A bag gripper hangs from a frame with a beam across each end. Each beam carries one end of both claw shafts, and two hooks from which the air cylinders hang. Datum: the beam's middle, x along it, y away from the gripper's centre.

- Below: two pillow blocks centred at (±150, 16), feet 140 × 34, M10 bolts 105 apart in x, passing right through the beam with nuts below.
- Above: two upright hook plates, 15 thick, centred on y = −20, each covering x = 176 to 246 on its side. They are welded on.
- Inner side: the frame's middle member, 200 wide and 80 high, is welded on.
- Ends, at x = ±250: a cap, 80 × 120 and 3 thick, is welded on each and shuts the beam.
- Each cylinder pushes its hook up with 750 N, at x = 315.
- Dusty hall, painted. The gripper's mass counts against the payload.

Two per gripper, 800 a year.

Strength hardly matters here. The hook's 750 N acts 215 mm outside the middle member, which gives 161 N m, and a box section 80 × 120 with 4 mm walls sees 3 MPa. What sets the size is room for the neighbours.

In width, the hook takes y = −27.5 to −12.5 and the bolts stand at 16, so 80 mm holds both side by side with space to weld. In height, 120 leaves 20 above and below the middle member for its weld. In length, 500 ends 4 mm beyond the hooks. A box keeps all that light and stiff in twist.

Bolts through a hollow beam would crush its 4 mm walls. The four holes, at x = ±97.5 and ±202.5, are therefore 16.2 and go through both walls, so that a 16 mm sleeve can be welded in round each bolt.

S235 box section is sawn square and drilled in a jig, which keeps the bolt pattern true on all 800.

CAD program (CadQuery, mm):

```python
"""Cross beam."""

import cadquery as cq

TUBE_WALL = 4
BEAM_TOP = -425
BEAM = (80, 120)
BEAM_LENGTH = 500
BEAM_Y = 240
BOX_CORNER = 8
BEAM_BOTTOM = BEAM_TOP - BEAM[1]
BLOCK_HEIGHT = 36.5
BLOCK_BOLTS = 105
BLOCK_Y = 256
CLAW_AXIS = (150, BEAM_BOTTOM - BLOCK_HEIGHT)
SLEEVE = 16
BEAM_HOLES = [(side * CLAW_AXIS[0] + k * BLOCK_BOLTS / 2, BLOCK_Y - BEAM_Y) for side in (1, -1) for k in (1, -1)]


def box_tube(size, length):
    width, height = size
    inside = (
        cq.Workplane("XY")
        .box(length, width - 2 * TUBE_WALL, height - 2 * TUBE_WALL)
        .edges("|X")
        .fillet(BOX_CORNER - TUBE_WALL)
    )
    return cq.Workplane("XY").box(length, width, height).edges("|X").fillet(BOX_CORNER).cut(inside)


result = (
    box_tube(BEAM, BEAM_LENGTH)
    .copyWorkplane(cq.Workplane("XY", origin=(0, 0, BEAM[1] / 2)))
    .pushPoints(BEAM_HOLES)
    .hole(SLEEVE + 0.2)
)
```
